In a model-car servo this gear takes the last reduction and carries the horn. Datum: its lower face on its axis, z up; mm.

- Driven at 2.75 : 1 by a 12-tooth pinion, module 0.5, 20 degrees, shift +0.3, 11.4 away toward -y, z 0 to 5.3. A 14.5 wheel turns above that pinion, from z 5.3.
- Lower bearing: post 5.42 across up to z 2.9, shoulder at z -0.1. Upper: bush, bore 6, z 8.9 to 10.9.
- Housing 17.8 wide inside.
- Potentiometer shaft 3 across, with flats 1.8 apart, z 3 to 6.5; no play allowed.
- Stops from z 5.3 up and from radius 5.3 out; their faces lie 1.22 beyond lines 95 degrees each way from +y.
- Horn: 25-tooth spline, 5.9 over crests, 5.5 at roots, z 12 to 16; 2.6 tapping screw.
- 0.35 N m stalled, 23 N sideways at the horn, 400 degrees a second.
- 100,000 a year, greased.

Wheel, shaft, spline and stop lug come as one acetal moulding: it slides well on the post and in the bush, and nothing has to be joined.

The ratio calls for 33 teeth. Full-height teeth would be 17.5 mm across in a 17.8 mm room, so I use stub teeth, 17.3 mm over the tips, with a 4.8 mm face. A 1.8 mm web at mid height keeps sections even, and the gate sits in the lower recess.

The 5.5 mm bore has 0.08 mm of play on the post and the 5.93 mm journal 0.07 mm in the bush. Four crush ribs in the slot stand 1.72 mm apart and grip the 1.8 mm flats. The lug reaches 7.4 mm out and overlaps the stops by 2.5 mm in height.

The horn's screw hole is 2.1 mm across and 8 mm deep, ending 1.2 mm above the slot. Round it, the spline's root sees about 11 MPa in torsion at the stall.

The part in CadQuery (millimetres):

```python
"""Output gear. It is built up from its lower face, but the constants in _Z, _TOP and _TIP are heights above the servo's underside, where that face lies at OUTPUT_Z = 26.5."""

from math import acos, cos, degrees, pi, radians, sin, tan
import cadquery as cq

DRAFT = 0.6
EASE = 0.1  # draft on the diameter of a short boss or bore
COVE = 0.4  # inside corners
JOURNAL_PLAY = 0.07
CRUSH = 0.08  # across a pair of the crush ribs that grip the flats of the potentiometer's shaft
CRUSH_RIB_D = 0.4
LEAD_IN = 0.3
SHOULDER_Z = 36.4
BOSS_Z = 38.5
ROOF = 1.0
STAGE_4 = (0.5, 12, 33, 0.3, 0, 0.01)
PRESSURE_ANGLE = 20
ROOT_ROUND = 0.5  # modules; each tooth gap ends in one arc that deep
OUTPUT_ADDENDUM = 0.8  # modules; stub teeth, which pass inside the case
END_PLAY = 0.1  # at each thrust face of the case
FACE_GAP = 0.5  # between wheels that pass over each other; end play takes up half of it at most
GEAR1_Z = 23.0
GEAR1_FACE = 1.0
GEAR2_FACE = 1.5
OUTPUT_FACE = 4.8
GEAR2_Z = GEAR1_Z + GEAR1_FACE + FACE_GAP
OUTPUT_Z = GEAR2_Z + GEAR2_FACE + FACE_GAP
OUTPUT_WEB, OUTPUT_HUB_D, OUTPUT_RIM_D, OUTPUT_COLLAR_D = 1.8, 8.0, 12.6, 7.4
OUTPUT_BORE, OUTPUT_BORE_L = 5.5, 3.2
SLOT_W, SLOT_L, SLOT_TOP = 1.9, 3.2, 33.3  # for the potentiometer's flats
SLOT_RIB_PITCH, SLOT_RIB_Z = 1.6, 31.0  # four crush ribs take the play out between slot and flats
LUG_W, LUG_R, LUG_TOP = 2.4, 7.4, 34.3
SPLINE_TEETH, SPLINE_D, SPLINE_ROOT, SPLINE_TIP = 25, 5.9, 5.5, 42.5  # Futaba 25T horn spline
HORN_HOLE = 2.1  # pilot for the horn's 2.6 tapping screw
HORN_HOLE_L = 8.0
BUSH_BORE = 6.0
BUSH_Z = SHOULDER_Z - ROOF
JOURNAL_D = BUSH_BORE - JOURNAL_PLAY
STOP_PLAY = 0.02
POT_FLATS = 1.8


def polar(r, angle):
    return (r * cos(radians(angle)), r * sin(radians(angle)))


def turned(*points):
    """A solid about the upright axis, through (diameter, z) points from the bottom up."""
    profile = [(0, points[0][1]), *[(d / 2, z) for d, z in points], (0, points[-1][1])]
    return cq.Workplane("XZ").polyline(profile).close().revolve(360, (0, 0, 0), (0, 1, 0))


def involute_teeth(module, count, shift, thin, first, addendum=1, root=ROOT_ROUND):
    """Outline of a spur gear whose first tooth points along the angle first."""
    pitch_r = module * count / 2
    base_r = pitch_r * cos(radians(PRESSURE_ANGLE))
    root_r, tip_r = pitch_r + module * (shift - 1.25), pitch_r + module * (shift + addendum)
    thickness = module * (pi / 2 + 2 * shift * tan(radians(PRESSURE_ANGLE))) - thin

    def involute(r):
        angle = acos(base_r / r)
        return tan(angle) - angle

    def flank(r, side, middle):
        return polar(r, middle + side * degrees(thickness / 2 / pitch_r + involute(pitch_r) - involute(r)))

    clear_r = root_r + module * root
    middle_r = 0.55 * clear_r + 0.45 * tip_r
    step = 360 / count
    outline = cq.Workplane().moveTo(*flank(clear_r, -1, first))
    for k in range(count):
        angle = first + k * step
        outline = (
            outline.threePointArc(flank(middle_r, -1, angle), flank(tip_r, -1, angle))
            .threePointArc(polar(tip_r, angle), flank(tip_r, 1, angle))
            .threePointArc(flank(middle_r, 1, angle), flank(clear_r, 1, angle))
            .threePointArc(polar(root_r, angle + step / 2), flank(clear_r, -1, angle + step))
        )
    return outline.close()


def spline_teeth(z):
    step, middle_r = 360 / SPLINE_TEETH, (SPLINE_D + SPLINE_ROOT) / 4
    outline = cq.Workplane(origin=(0, 0, z)).moveTo(*polar(middle_r, 90 - step / 4))
    for k in range(2 * SPLINE_TEETH):  # round crests and roots by turns
        angle = 90 + k * step / 2
        outline = outline.threePointArc(
            polar((SPLINE_ROOT if k % 2 else SPLINE_D) / 2, angle), polar(middle_r, angle + step / 4)
        )
    return outline.close()


def crush_rib(start, end):
    """An upright round rib, tapered at its lower end."""
    return turned((CRUSH_RIB_D / 5, start), (CRUSH_RIB_D, start + 2 * LEAD_IN), (CRUSH_RIB_D, end))


web_low, web_high = (OUTPUT_FACE - OUTPUT_WEB) / 2, (OUTPUT_FACE + OUTPUT_WEB) / 2
collar, spline, tip = BUSH_Z - END_PLAY - OUTPUT_Z, BOSS_Z - OUTPUT_Z, SPLINE_TIP - OUTPUT_Z
module, _, count, _, shift, thin = STAGE_4

gear = involute_teeth(module, count, shift, thin, -90 + 180 / count, OUTPUT_ADDENDUM).extrude(OUTPUT_FACE)
gear = gear.cut(turned((OUTPUT_RIM_D, 0), (OUTPUT_RIM_D - EASE, web_low - COVE), (OUTPUT_RIM_D - EASE - 2 * COVE, web_low)))
gear = gear.cut(turned((OUTPUT_RIM_D - EASE - 2 * COVE, web_high), (OUTPUT_RIM_D - EASE, web_high + COVE), (OUTPUT_RIM_D, OUTPUT_FACE)))
gear = gear.union(turned((OUTPUT_HUB_D - EASE, 0), (OUTPUT_HUB_D, web_low - COVE), (OUTPUT_HUB_D + 2 * COVE, web_low), (OUTPUT_HUB_D + 2 * COVE, web_high),
                         (OUTPUT_HUB_D, web_high + COVE), (OUTPUT_HUB_D - EASE, OUTPUT_FACE), (OUTPUT_COLLAR_D, OUTPUT_FACE + COVE),
                         (OUTPUT_COLLAR_D - EASE, collar), (JOURNAL_D, collar), (JOURNAL_D, spline)))

# stop lug
lug = (
    cq.Workplane(origin=(0, 0, web_high))
    .center(0, LUG_R / 2)
    .rect(LUG_W + 2 * STOP_PLAY, LUG_R)
    .extrude(LUG_TOP - OUTPUT_Z - web_high, taper=DRAFT)
)
gear = gear.union(lug)

horn_spline = spline_teeth(spline).extrude(tip - spline)
horn_spline = horn_spline.intersect(turned((OUTPUT_COLLAR_D, spline), (OUTPUT_COLLAR_D, tip - 1), (SPLINE_ROOT - EASE, tip)))  # lead-in for the horn
gear = gear.union(horn_spline)

gear = gear.cut(turned((OUTPUT_BORE + LEAD_IN, 0), (OUTPUT_BORE, LEAD_IN), (OUTPUT_BORE, OUTPUT_BORE_L)))

# slot for the potentiometer, with its lead-in
slot_plane = cq.Workplane(origin=(0, 0, OUTPUT_BORE_L))
slot = slot_plane.rect(SLOT_W, SLOT_L).extrude(SLOT_TOP - OUTPUT_Z - OUTPUT_BORE_L)
lead_in = slot_plane.rect(SLOT_W + 2 * LEAD_IN, SLOT_L + 2 * LEAD_IN).extrude(LEAD_IN, taper=45, combine=False)
gear = gear.cut(slot.union(lead_in))

rib = crush_rib(SLOT_RIB_Z - OUTPUT_Z, SLOT_TOP - OUTPUT_Z).val()
ribs = (
    cq.Workplane()
    .rarray(POT_FLATS - CRUSH + CRUSH_RIB_D, SLOT_RIB_PITCH, 2, 2)
    .eachpoint(lambda place: rib.moved(place))
)
gear = gear.union(ribs)

gear = gear.cut(turned((HORN_HOLE - 1.5 * EASE, tip - HORN_HOLE_L), (HORN_HOLE, tip - LEAD_IN), (HORN_HOLE + 2 * EASE, tip)))

result = gear
```
